- Flat mirror that swings ±2.53° about x, at 2 Hz, in vacuum at 4 K. It must balance about x.
- Datum, mm: the swing axis at the mirror's middle; y back, z up.
- Reflecting face: at y −4.8, at least 28 across, inside a round opening of 33.6.
- Two steel flexure pivots, 7.94 in diameter, on x. Their inner ends seat at x ±16.8; fixed sleeves begin at ±20.6. The frame's bore round them is 10.
- Two disc magnets, 6 by 1.5, axes along x, at (0, 18.5, ±13.6). Fixed poles stand at x ±2.6 and shift ±0.2; their blocks close the gaps at y 23.5 and z ±20.
- Two iron strips, 5 by 1.5 by 0.8, long along x, faces at (±10.6, 4, 0). Sensors face them from y 4.2.
- A light pipe, 2.2 in diameter, shines forward on y from y 0.8.
- Stop screws meet the back at (−3.2, 14.8) and (3.2, −14.8).
- The frame leaves |z| < 12.8 free at x 0, between y 1.3 and 8.2.
- Launch: 50 g; about 15 g with the fitted parts, so 7 N.
- 2 a year.

Face, pivots and magnets must keep their places from room temperature to 4 K, so I make them one piece of aluminium 6061-T6. It is milled, then the face is diamond turned while soft jaws hold the rim. No cutter can mill a sharp corner where the posts' sides meet the cups, so these four corners have a radius of 0.5 mm. Nor can one follow the disc's round edge sharply into the cups, and a radius there would run over the face, which lies only 0.1 mm in front of them. So the disc's edge has two flats at x ±15.5, each 9.8 mm wide, and an end mill that comes in along x cuts round the 9.4 mm cups down to them. The face is still 31 mm across there, against the 28 needed.

The disc is 32.5 mm across and lies wholly in front of the axis, from y −4.8 to 0. The rocker and magnets behind balance it without a separate weight. Pockets 1.7 mm deep lighten the back and leave 3.1 mm behind the face, a cross of ribs, and a 2.2 mm rim for the stop screws.

The pivot cups are closed rings, 9.4 mm outside and 8 mm inside. Epoxy fills the 0.06 mm of play and holds the pivots. Aluminium shrinks 0.2% more than steel, 0.016 mm here, so the rings squeeze the epoxy when cold, but they couldn't grip a dry pivot.

Each magnet sits on a 0.4 mm lip in a ring 2.3 mm thick. That leaves 1.45 mm to the poles on each side, against a shift of 0.2 mm. Grooved posts hold the iron strips, and a 2.8 mm hole lets the light pipe shine through.

The part in CadQuery (millimetres):

```python
"""Mirror. Mirror and chop stage in one piece."""

import cadquery as cq

LEAD_IN = 0.3
CORE_RELIEF = (7, 0.4)  # under a pivot's end, so that only its sleeve seats and the other half's core runs free
BOND = 0.05  # glue line
MIRROR_D, MIRROR_HOLE = 32.5, 2.8
FACE_Y, BACK_Y = -4.8, 0  # the disc lies wholly before the chop axis and balances the rocker behind it
POCKET_Y, MIRROR_RIM, MIRROR_RIB, MIRROR_CORNER, ROOT_R = -1.7, 2.2, 2.6, 2.6, 2.1
CUP_D, CUP_X, CUP_BORE = 9.4, (15, 20.3), 8  # closed rings, which squeeze the glue round the pivots when cold
CHOP_PIVOT_X = 16.8
CHOP_MAGNET_D, CHOP_MAGNET_T, CHOP_MAGNET_Y, CHOP_MAGNET_Z = 6, 1.5, 18.5, 13.6
RING_D, RING_LIP, RING_HOLE = 7.8, 0.4, 5  # a chop magnet seats on its ring's lip, in the middle of the rocker
ROCKER_ROOT, ROCKER_KNEE, ROCKER_TIP = (6, 10), 4.5, 1.6  # heights at the disc, where the arm turns, and half its height at the ring
ROCKER_T = CHOP_MAGNET_T + 2 * RING_LIP
TARGET_L, TARGET_W, TARGET_T = 5, 1.5, 0.8
CHOP_SENSOR_X = 10.6
CHOP_TARGET_Y = 4
POST_X = 8
POST_HALF = 1.5
POST_Y = 3.6
POST_R = 0.5  # in the corners between a post's sides and its cup
FLAT_X = 15.5  # flats on the disc's edge, down to which an end mill cuts round the cups from the sides
POTTING = 0.15  # room for epoxy at each end of an iron strip


def front(y):
    """Workplane (x, z) that faces the front."""
    return cq.Workplane("XZ", origin=(0, y, 0))


def side(x):
    """Workplane (y, z) that faces right."""
    return cq.Workplane("YZ", origin=(x, 0, 0))


disc = (
    front(FACE_Y)
    .circle(MIRROR_D / 2)
    .circle(MIRROR_HOLE / 2)
    .extrude(FACE_Y - BACK_Y)
    .intersect(cq.Workplane().box(2 * FLAT_X, 2 * MIRROR_D, 2 * MIRROR_D))
)

# lightening pockets
pockets = (
    front(BACK_Y)
    .circle(MIRROR_D / 2 - MIRROR_RIM)
    .extrude(BACK_Y - POCKET_Y)
    .cut(cq.Workplane().box(MIRROR_D, MIRROR_D, 2 * MIRROR_RIB))
    .cut(cq.Workplane().box(2 * MIRROR_RIB, MIRROR_D, MIRROR_D))
    .edges("|Y")
    .fillet(MIRROR_CORNER)
)

# post with the groove for a sensor's target
# a wider end, which vanishes in the cup, gives the corners to round
post_end = CUP_X[0] + 2 * POST_R
post_wide = POST_HALF + 2 * POST_R
target = (
    front(POST_Y)
    .center(CHOP_SENSOR_X, 0)
    .slot2D(TARGET_L + 2 * POTTING + TARGET_W + 2 * BOND, TARGET_W + 2 * BOND)
    .extrude(POST_Y - CHOP_TARGET_Y + TARGET_T)
)
post = (
    front(BACK_Y)
    .polyline([
        (POST_X, -POST_HALF), (CUP_X[0], -POST_HALF), (CUP_X[0], -post_wide), (post_end, -post_wide),
        (post_end, post_wide), (CUP_X[0], post_wide), (CUP_X[0], POST_HALF), (POST_X, POST_HALF),
    ])
    .close()
    .extrude(BACK_Y - POST_Y)
    .edges("|Y")
    .edges(cq.selectors.BoxSelector(
        (CUP_X[0] - 0.1, BACK_Y, -POST_HALF - 0.1), (CUP_X[0] + 0.1, POST_Y, POST_HALF + 0.1)
    ))
    .fillet(POST_R)
    .cut(target)
)

# cup for a chop pivot
cup = (
    side(CUP_X[0])
    .circle(CUP_D / 2)
    .extrude(CUP_X[1] - CUP_X[0])
    .faces(">X").workplane()
    .hole(CUP_BORE, CUP_X[1] - CHOP_PIVOT_X)
    .faces(">X").edges(cq.selectors.RadiusNthSelector(0))
    .chamfer(LEAD_IN)
    .faces(">X").workplane()
    .hole(CORE_RELIEF[0], CUP_X[1] - CHOP_PIVOT_X + CORE_RELIEF[1])
)
mount = post.union(cup)

# rocker: two arms, each with a ring for its magnet
inner, outer = ROCKER_ROOT
ring = side(0).center(CHOP_MAGNET_Y, CHOP_MAGNET_Z).circle(RING_D / 2).extrude(ROCKER_T / 2, both=True)
arm = (
    side(0)
    .polyline([
        (POCKET_Y, inner), (ROCKER_KNEE, inner),
        (CHOP_MAGNET_Y, CHOP_MAGNET_Z - ROCKER_TIP), (CHOP_MAGNET_Y, CHOP_MAGNET_Z + ROCKER_TIP),
        (ROCKER_KNEE, outer), (BACK_Y, outer), (BACK_Y, CHOP_MAGNET_Z), (POCKET_Y, CHOP_MAGNET_Z),
    ])
    .close()
    .extrude(ROCKER_T / 2, both=True)
    .union(ring)
    .edges("|X")
    .filter(lambda e: ROCKER_KNEE + 1 < e.Center().y < CHOP_MAGNET_Y - 0.01 or abs(e.Center().z - outer) < 0.01)
    .fillet(ROOT_R)
    .faces(">X").workplane(origin=(0, CHOP_MAGNET_Y, CHOP_MAGNET_Z))
    .cboreHole(RING_HOLE, CHOP_MAGNET_D + 2 * BOND, ROCKER_T - RING_LIP)
    .faces(">X")
    .edges(cq.selectors.NearestToPointSelector((ROCKER_T / 2, CHOP_MAGNET_Y, CHOP_MAGNET_Z)))
    .chamfer(LEAD_IN)
)

result = (
    disc.cut(pockets)
    .union(mount)
    .union(mount.mirror("YZ"))
    .union(arm)
    .union(arm.mirror("XY"))
)
```
